Middle of three stacked case pieces in a sealed micro servo: gears above, electronics below. Heights z are from the servo's underside, x from its middle; sizes in mm.

- Covers: 22.5 x 12.5 outside, openings 21.3 x 11.3, ledges at z 3.55 and 15.5.
- Gaskets: 0.95 high, to be squeezed to 0.7 against cover seats at z 3.85 and 14.95.
- Four 1.2 screws pass through on 19.4 x 9.4.
- Motor at x −5.8: 10 across, 8 over flats facing x, top at z 14.7, with a 4 x 0.6 boss.
- Gear pin at x −0.4: 1.0 across, lower end at z 13.9.
- Output bush at x 5.2: 3.5 across, z 13.7 to 15.5; 41 N sideways, 50 N down. A 1.0 shaft passes below it.
- Potentiometer under the bush: 9.4 across, 8 over flats, top at z 13.0.
- Board: top at z 2.7, needs support near x 8, beyond y ±4.2.
- Gear centres must hold under water. 50,000 a year.

The gear centres have to hold under water, so I mould the piece in PBT-GF30, which hardly swells, and put every seat in one deck.

The deck is 0.8 mm thick and 1.2 mm under the output. A 5.2 mm boss holds the bush in a 3.47 mm seat, 0.03 mm tight, on a ledge that takes the 50 N push. The boss's lower end is the potentiometer's stop.

The motor's way is 10.3 x 8.3 mm at the mouth and narrows with 0.6 degrees of draft to about 10.07 x 8.07 mm. The motor slides in freely and ends up centred, and its flats stop it turning. Between the two pockets the plastic below the deck is cored out to keep sections even.

At each end a lip of 21.2 x 11.2 mm runs unbroken outside the screws. It locates a cover with 0.05 mm of play a side, carries the gasket, and bottoms on the cover's ledge, which fixes the squeeze. Two ribs reach down to z 2.7 for the board.

The model, in FreeCAD:

```python
"""Middle case."""

from math import cos, pi, radians, sin, tan
import FreeCAD as App
import Part
from FreeCAD import Vector

LENGTH = 22.5
WIDTH = 12.5
CORNER_R = 1.5
DRAFT = 0.6
LOWER_SEAM, UPPER_SEAM, SEAM = 4.4, 14.4, 0.3
MIDDLE_Z = LOWER_SEAM + SEAM / 2
MIDDLE_TOP = UPPER_SEAM - SEAM / 2
MIDDLE_H = MIDDLE_TOP - MIDDLE_Z
MIDDLE_WALL = 1.4
INSIDE_R = 0.3
SKIRT, LIP_PLAY, COVER_LEDGE = 0.6, 0.05, 3.55  # the lips bottom on the ledges and so set the gaskets' squeeze
LIP_INSET = SKIRT + LIP_PLAY
DECK_Z, DECK_TOP, THICK_DECK_Z = 14.7, 15.5, 14.3  # thicker under the output
BREAK, LEAD_IN = 0.1, 0.3
OUTPUT_X, CENTRES, MOTOR_CENTRES = 5.2, 5.6, 5.4
PIN_X = OUTPUT_X - CENTRES
MOTOR_X = PIN_X - MOTOR_CENTRES
PIN_BOSS_R = 1.3
SCREW_INSET = 1.55
SCREW_PITCH = (LENGTH - 2 * SCREW_INSET, WIDTH - 2 * SCREW_INSET)
SCREW_HOLE = 1.3
SCREW_BOSS_R = 1.35
MOTOR_D = 10.0
MOTOR_FLATS = 8.0
MOTOR_L = 12.0
MOTOR_BOSS_D = 4.0
MOTOR_Z = DECK_Z - MOTOR_L
POT_D = 9.4
POT_FLATS = 8.0
POT_TOP = 13.0
SEAT_Z, BOND_LINE, SEAT_WALL, MOTOR_ROOM = 11.9, 0.06, 0.85, 0.15  # motor and potentiometer are bonded into keyed pockets
RIB_X, RIB_Y, RIB_T = 7.7, 4.2, 0.6
FOOT = 0.05
PIN_D = 1.0
PIN_SOCKET_Z = 13.7
CUP_D = 3.5
CUP_Z = 13.7
CUP_GRIP = 0.03
CUP_BOSS_D = 5.2
LEDGE_BORE = 2.5


def rounded_rectangle(length, width, radius, centre):
    x, y = length / 2 - radius, width / 2 - radius
    arcs = []
    for i, corner in enumerate((Vector(x, y, 0), Vector(-x, y, 0), Vector(-x, -y, 0), Vector(x, -y, 0))):
        points = [centre + corner + Vector(radius * cos(a), radius * sin(a), 0)
                  for a in (i * pi / 2, (i + 0.5) * pi / 2, (i + 1) * pi / 2)]
        arcs.append((Part.Arc(*points).toShape(), points[0], points[2]))
    edges = []
    for i, (arc, start, end) in enumerate(arcs):
        edges += [arc, Part.LineSegment(end, arcs[(i + 1) % 4][1]).toShape()]
    return Part.Wire(edges)


def case_outline(z, inset=0.0):
    return rounded_rectangle(LENGTH - 2 * inset, WIDTH - 2 * inset, CORNER_R - inset, Vector(0, 0, z))


def drafted_block(length, width, height, base, draft=DRAFT):
    """A block on the centre of its base, that narrows upward, or widens if its draft is negative."""
    wires = []
    for z in (0, height):
        x = length / 2 - z * tan(radians(draft))
        y = width / 2 - z * tan(radians(draft))
        corners = [base + Vector(*p) for p in ((-x, -y, z), (x, -y, z), (x, y, z), (-x, y, z))]
        wires.append(Part.makePolygon(corners + corners[:1]))
    return Part.makeLoft(wires, True, True)


def corner_posts(radius, mouth, top):
    """The four corners, each out to this radius round its screw at the mouth, and thicker upward."""
    posts = []
    for x in (-LENGTH / 2, LENGTH / 2):
        for y in (-WIDTH / 2, WIDTH / 2):
            wires = []
            for z in (mouth, top):
                r = radius + (z - mouth) * tan(radians(DRAFT))
                side = 2 * (SCREW_INSET + r)
                wires.append(rounded_rectangle(side, side, r, Vector(x, y, z)))
            posts.append(Part.makeLoft(wires, True, True))
    return posts


def drafted_room(wall, boss_r, mouth, top):
    """A room that narrows from its mouth upward, between screw bosses that thicken."""
    room = drafted_block(LENGTH - 2 * wall, WIDTH - 2 * wall, top - mouth, Vector(0, 0, mouth))
    room = room.makeFillet(INSIDE_R, [e for e in room.Edges if e.CenterOfMass.z > top - 0.001])
    for post in corner_posts(boss_r, mouth, top):
        room = room.cut(post)
    return room


def flatted(diameter, flats, height, base, draft=DRAFT):
    """A round body with two flats that face along x."""
    r = diameter / 2
    if draft:
        body = Part.makeCone(r, r - height * tan(radians(draft)), height, base)
    else:
        body = Part.makeCylinder(r, height, base)
    return body.common(drafted_block(flats, 2 * diameter, height, base, draft))


def middle_case_skin():
    # At each end a lip runs all round, outside the screws: it carries the gasket and locates a cover
    lips = Part.Face(case_outline(COVER_LEDGE, LIP_INSET)).extrude(Vector(0, 0, DECK_TOP - COVER_LEDGE))
    lips = lips.makeChamfer(FOOT, [e for e in lips.Edges if e.BoundBox.ZLength < 0.001])
    middle = Part.makeLoft([
        case_outline(MIDDLE_Z),
        case_outline(MIDDLE_TOP, MIDDLE_H * tan(radians(DRAFT))),
    ], True, True)
    return lips.fuse(middle).removeSplitter()


case = middle_case_skin()
# Room, with two ribs that the board lies on; the motor's way narrows into its keyed pocket
case = case.cut(drafted_room(MIDDLE_WALL, SCREW_BOSS_R, COVER_LEDGE, SEAT_Z))
case = case.cut(flatted(MOTOR_D + 2 * MOTOR_ROOM, MOTOR_FLATS + 2 * MOTOR_ROOM,
                        DECK_Z - COVER_LEDGE, Vector(MOTOR_X, 0, COVER_LEDGE)))
rib_w = WIDTH / 2 - MIDDLE_WALL + 2 * BREAK - RIB_Y
for z, length in ((MOTOR_Z, RIB_T), (COVER_LEDGE, 2 * RIB_T)):
    ribs = [drafted_block(length, rib_w, SEAT_Z - z, Vector(RIB_X + length / 2, y, z), -DRAFT)
            for y in (-RIB_Y - rib_w / 2, RIB_Y + rib_w / 2)]
    case = case.multiFuse(ribs).removeSplitter()

# The potentiometer's keyed pocket; cored out between the two
mouth = SEAT_Z - INSIDE_R
case = case.cut(flatted(POT_D + 2 * BOND_LINE, POT_FLATS + 2 * BOND_LINE,
                        THICK_DECK_Z - mouth, Vector(OUTPUT_X, 0, mouth)))
between_y = (WIDTH - 2 * MIDDLE_WALL - LEAD_IN) / 2
between = Part.makeBox(MOTOR_CENTRES, between_y - PIN_BOSS_R, DECK_Z - mouth,
                       Vector(PIN_X - MOTOR_CENTRES / 2, PIN_BOSS_R, mouth))
for x, diameter, flats in ((MOTOR_X, MOTOR_D, MOTOR_FLATS), (OUTPUT_X, POT_D, POT_FLATS)):
    between = between.cut(flatted(diameter + 2 * SEAT_WALL, flats + 2 * SEAT_WALL,
                                  DECK_Z - mouth, Vector(x, 0, mouth), 0))
between = between.removeSplitter().Solids[0]
# Its outer corners are rounded, then its ceiling
corners = [e for e in between.Edges if e.BoundBox.ZLength > 1
           and min(abs(e.CenterOfMass.y - PIN_BOSS_R), abs(e.CenterOfMass.y - between_y)) < 0.001]
between = between.makeFillet(INSIDE_R + BREAK, corners)
between = between.makeFillet(INSIDE_R, [e for e in between.Edges if e.CenterOfMass.z > DECK_Z - 0.001])
case = case.cut(between)
case = case.cut(between.mirror(Vector(0, 0, 0), Vector(0, 1, 0)))

# The deck centres the motor and the gear pin; in its boss the lower bush, which is knurled, stands on a ledge
case = case.cut(Part.makeCylinder(MOTOR_BOSS_D / 2, DECK_TOP - DECK_Z, Vector(MOTOR_X, 0, DECK_Z)))
case = case.cut(Part.makeCylinder(PIN_D / 2, DECK_TOP - PIN_SOCKET_Z, Vector(PIN_X, 0, PIN_SOCKET_Z)))
case = case.cut(Part.makeCone(PIN_D / 2, PIN_D / 2 + 1.5 * BREAK, LEAD_IN, Vector(PIN_X, 0, DECK_TOP - LEAD_IN)))
seat_r = (CUP_D - CUP_GRIP) / 2
case = case.fuse(Part.makeCylinder(CUP_BOSS_D / 2, DECK_TOP - POT_TOP, Vector(OUTPUT_X, 0, POT_TOP))).removeSplitter()
case = case.cut(Part.makeCylinder(LEDGE_BORE / 2, DECK_TOP - POT_TOP, Vector(OUTPUT_X, 0, POT_TOP)))
case = case.cut(Part.makeCylinder(seat_r, DECK_TOP - CUP_Z, Vector(OUTPUT_X, 0, CUP_Z)))
case = case.cut(Part.makeCone(seat_r, seat_r + BREAK, LEAD_IN, Vector(OUTPUT_X, 0, DECK_TOP - LEAD_IN)))

# Screw holes, cored from both ends
for x in (-SCREW_PITCH[0] / 2, SCREW_PITCH[0] / 2):
    for y in (-SCREW_PITCH[1] / 2, SCREW_PITCH[1] / 2):
        case = case.cut(Part.makeCylinder(SCREW_HOLE / 2, DECK_TOP - COVER_LEDGE, Vector(x, y, COVER_LEDGE)))

result = case.removeSplitter()
Part.show(result)
```
